A toothed belt drives the hollow input shaft of a robot's first reducer. The shaft hangs downward, and leads run through it in a tube that turns with the robot's shoulder. Needed is the pulley on that shaft. Heights are from the shaft's lower end face.
- Shaft: Ø54 outside, Ø36 bore, six M4 threads on Ø45.
- A Ø34 tube passes through and must not be touched.
- Belt: HTD 5M, 9 mm wide. The motor's pulley has 32 teeth and one flange, below the belt, and the reduction is 1.25 to 1.
- The reducer's housing is 7 mm above, a motor plate 23 mm below. Two blocks stand 70 mm apart, one on each side.
- The belt is pushed on from below, with the pulley in place.
- Belt pull 150 N at most, speed 4,800 rpm.
- 300 a year.

A stock pulley has no 36 mm bore with a bolt ring, so this one is made: turned from 6061-T6, drilled, and then milled for its tooth gaps.

The reduction fixes 32 × 1.25 = 40 teeth, a pitch diameter of 63.7 mm. The toothed width is 12 mm for the 9 mm belt. Only the upper side has a flange, 1.5 mm thick and Ø66.5, so the belt can slide on from below; the flange of the motor's pulley keeps it from running off again. It stays 3.5 mm under the reducer and passes between the blocks.

A Ø54 recess, 3.5 mm deep, fits over the shaft's end and centres the pulley, which matters at 4,800 rpm. Under the tooth gaps that leaves a wall of 2.1 mm. Six M4 screws pass through the remaining 10 mm. The belt's pull makes 150 × 0.032 = 4.8 N m, or 4.8 / 0.0225 / 6 = 36 N a screw. The bore of 36 mm continues the shaft's, 1 mm clear of the tube.

CAD program (CadQuery, mm):

```python
"""J1 pulley."""

import math
import cadquery as cq

LEAD_IN = 0.5
CLEAR = 4.5  # M4
SHAFT, BORE, IN_PCD = 54, 36, 45
PILOT = 2  # how far the teeth reach above the shaft's end face; the recess is deeper by the flange's thickness
PITCH, LAND, RIM = 5, 0.57, 1.5
GROOVE = (1.56, 2.16, 0.5)
GROOVE_FLARE = 7  # degrees on each flank
TEETH = 40
HOLLOW_PULLEY_WIDTH = 12

tip = round(TEETH * PITCH / math.tau - LAND, 2)
low, top = PILOT - HOLLOW_PULLEY_WIDTH, PILOT + RIM


def polar(radius, angle, centre=(0, 0), aside=0):
    cos, sin = math.cos(math.radians(angle)), math.sin(math.radians(angle))
    return centre[0] + radius * cos - aside * sin, centre[1] + radius * sin + aside * cos


def groove():
    """One HTD tooth gap on +x, with a round bottom, flared flanks and a tip radius on each side."""
    r, depth, edge = GROOVE
    root = tip - depth + r
    aside = r + edge - root * math.sin(math.radians(GROOVE_FLARE))
    x, y = polar(math.sqrt((tip - edge + 0.01) ** 2 - aside ** 2), GROOVE_FLARE, aside=aside)
    start, end = GROOVE_FLARE - 90, math.degrees(math.atan2(y, x))
    flank, middle, crest = [polar(edge, a, (x, y)) for a in (start, (start + end) / 2, end)]
    bottom = polar(r, GROOVE_FLARE + 90, (root, 0))
    return (
        cq.Workplane("XY", origin=(0, 0, low))
        .moveTo(tip + 1, 0)
        .lineTo(crest[0], -crest[1])
        .threePointArc((middle[0], -middle[1]), (flank[0], -flank[1]))
        .lineTo(bottom[0], -bottom[1])
        .threePointArc((tip - depth, 0), bottom)
        .lineTo(*flank)
        .threePointArc(middle, crest)
        .close()
        .extrude(HOLLOW_PULLEY_WIDTH)
    )


# Its one flange is on the reducer's side.
pulley = (
    cq.Workplane("XZ")
    .polyline([
        (BORE / 2, low), (tip, low), (tip, PILOT), (tip + 2, PILOT), (tip + 2, top),
        (SHAFT / 2 + LEAD_IN, top), (SHAFT / 2, top - LEAD_IN), (SHAFT / 2, 0), (BORE / 2, 0),
    ])
    .close()
    .revolve(360, (0, 0, 0), (0, 1, 0))
)

gap = groove().val()
grooves = cq.Workplane("XY").polarArray(0, 0, 360, TEETH).eachpoint(lambda loc: gap.moved(loc))
pulley = pulley.cut(grooves)

input_screws = (
    cq.Workplane("XY", origin=(0, 0, low))
    .polarArray(IN_PCD / 2, 0, 360, 6)
    .circle(CLEAR / 2)
    .extrude(-low)
)
result = pulley.cut(input_screws)
```
